Behind a welding robot's base, plugs and an encoder board need a cover against spatter and dripping water. x runs forward from the socket panel's outer face, y to the robot's right, z up from the cast foot.

- The panel closes the rear: 465 mm wide (y −270 to 195), 126 high.
- The foot's edges lie at y −275 and 200.
- A cast cable neck, 268 mm wide at the foot and 125 high, enters from the front as far back as x 97. It is open on top and must be covered up to a bridge at x 152.
- Posts with M6 threads end at z 128: (127, ±118) and (83, 180).
- The board's plugs, near (50, −220), need an opening of at least 50 × 60 mm. Its lid has four M5 screws at x 14 and 91, y −262 and −178.
- Foam strip seals the joints.
- 400 a year.

One folded sheet makes a lid with skirts and has no seam on top where water could stand. I use 2 mm DC01, laser-cut, bent, welded at two corners and powder-coated.

The top lies on the posts. From it a tongue 260 mm wide runs forward over the neck and ends 4 mm short of the bridge. The left and right skirts stand flush with the foot's edges. The front skirt is in two parts, which start 136 mm from the middle and so clear the neck by 2 mm. At the two front corners one skirt laps over the next, which keeps spatter out below the bends. Above the lap, where the two bends end, folding alone leaves a hole of about 3 × 3 mm in each corner, which would let spatter and drips into the box, on the left close to the encoder board. Both holes are therefore welded shut, and ground to the round of the bends before coating. The rear stays open for the panel. All skirts end 1 mm above the foot, so the box rests on its posts and only squeezes the foam.

The opening over the board is 57 × 68 mm with round corners. Sheet of 2 mm is too thin for an M5 thread, so four 6.4 mm holes take clinch nuts for the lid. Cut edges are broken 0.25 mm for the hands.

The model, in CadQuery:

```python
"""Connector box.

x runs to the rear from the robot's turning axis, and z up from the floor: the panel's outer face is at x = 465 and the foot's top at z = 32. y is as in the brief.
"""

import math
import cadquery as cq

CLEARANCE = {5: 5.5, 6: 6.6}
BRUSHED_EDGE = 0.25

FOOT_TOP = 32
BOX_TOP = 160
COVER = 2
BEND_RADIUS = COVER
REAR_BOX = (360, 465, -275, 200)  # front, back, left, right
NECK_HALF, BRIDGE = 130, (223, 313, 172)  # the bridge carries the J1 stop: front, back, top
REAR_COVER = [(338, -118), (338, 118), (382, 180)]
HATCH = [(x, y) for x in (374, 451) for y in (-262, -178)]
SKIRT = BOX_TOP - COVER - FOOT_TOP - 1
CLINCH_SHANK = 6.4  # of an M5 self-clinching nut
WELD, WELD_UNDER = 5.2, 0.3  # the corner welds' size, and how far they lie under the bends' outside, clear of the broken edges


def box_side(a, b, height, closed=(True, True)):
    """A side bent down from the edge a to b. Where a corner is closed, it laps over the next side at a and butts against it at b."""
    width = math.dist(a, b)
    lap, butt = (shut * (1 + BEND_RADIUS + more) for shut, more in zip(closed, (COVER, -0.4)))
    along = cq.Vector(b[0] - a[0], b[1] - a[1], 0).normalized()
    out = along.cross(cq.Vector(0, 0, 1))
    plane = cq.Plane(origin=(a[0], a[1], BOX_TOP), xDir=along, normal=out)

    bend = (
        cq.Workplane(plane)
        .rect(width, COVER, centered=False)
        .revolve(90, (0, -BEND_RADIUS, 0), (1, -BEND_RADIUS, 0))
    )
    corners = [(0, 0), (width, 0), (width, -1), (width + butt, -1), (width + butt, -height), (-lap, -height), (-lap, -1), (0, -1)]
    leg = (
        cq.Workplane(plane)
        .workplane(offset=BEND_RADIUS)
        .center(0, -BEND_RADIUS)
        .polyline([c for c in corners if corners.count(c) == 1])
        .close()
        .extrude(COVER)
    )
    return bend.union(leg)


def connector_box_blank():
    front, back, left, right = (v + 2 * COVER * s for v, s in zip(REAR_BOX, (1, 0, 1, -1)))
    neck, relief = BRIDGE[1] + 4, NECK_HALF + 6
    part = (
        cq.Workplane("XY", origin=(0, 0, BOX_TOP))
        .polyline([(front, left), (back, left), (back, right), (front, right), (front, relief), (front + 3, relief), (front + 3, NECK_HALF),
                   (neck, NECK_HALF), (neck, -NECK_HALF), (front + 3, -NECK_HALF), (front + 3, -relief), (front, -relief)])
        .close()
        .extrude(COVER)
        .edges("|Z and <X")
        .fillet(3)
    )
    for a, b in (((front + 1, left), (back, left)), ((back, right), (front + 1, right)), ((front, right - 1), (front, relief)), ((front, -relief), (front, left + 1))):
        part = part.union(box_side(a, b, SKIRT, [x < back and abs(y) > relief for x, y in (a, b)]))
    opening = (
        cq.Workplane("XY", origin=(384, -254, BOX_TOP))
        .box(57, 68, COVER, centered=False)
        .edges("|Z")
        .fillet(6)
    )
    return part.cut(opening)


def is_cut_face(face):
    """True for the narrow faces across the sheet's thickness."""
    return 2 * face.Area() < COVER * sum(edge.Length() for edge in face.Edges())


def corner_weld(y, way):
    """Weld metal that shuts the hole where two bends end, ground to their round. y is the side's outer face, and way, 1 or -1, leads from it into the box."""
    return (
        cq.Workplane("XY")
        .box(WELD, WELD, WELD)
        .edges(">Z and (<X or <Y)" if way > 0 else ">Z and (<X or >Y)")
        .fillet(COVER + BEND_RADIUS - WELD_UNDER)
        .translate((
            REAR_BOX[0] + WELD_UNDER + WELD / 2,
            y + way * (WELD_UNDER + WELD / 2),
            BOX_TOP + COVER - WELD_UNDER - WELD / 2,
        ))
    )


part = (
    connector_box_blank()
    .faces()
    .filter(is_cut_face)
    .edges()
    .filter(lambda edge: edge.Length() > 2.5)
    .chamfer(BRUSHED_EDGE)
)

top = cq.Workplane("XY", origin=(0, 0, BOX_TOP))
part = part.cut(top.pushPoints(REAR_COVER).circle(CLEARANCE[6] / 2).extrude(COVER))
part = part.cut(top.pushPoints(HATCH).circle(CLINCH_SHANK / 2).extrude(COVER))

for y, way in ((REAR_BOX[2], 1), (REAR_BOX[3], -1)):  # welded after bending, before coating
    part = part.union(corner_weld(y, way))

result = part
```
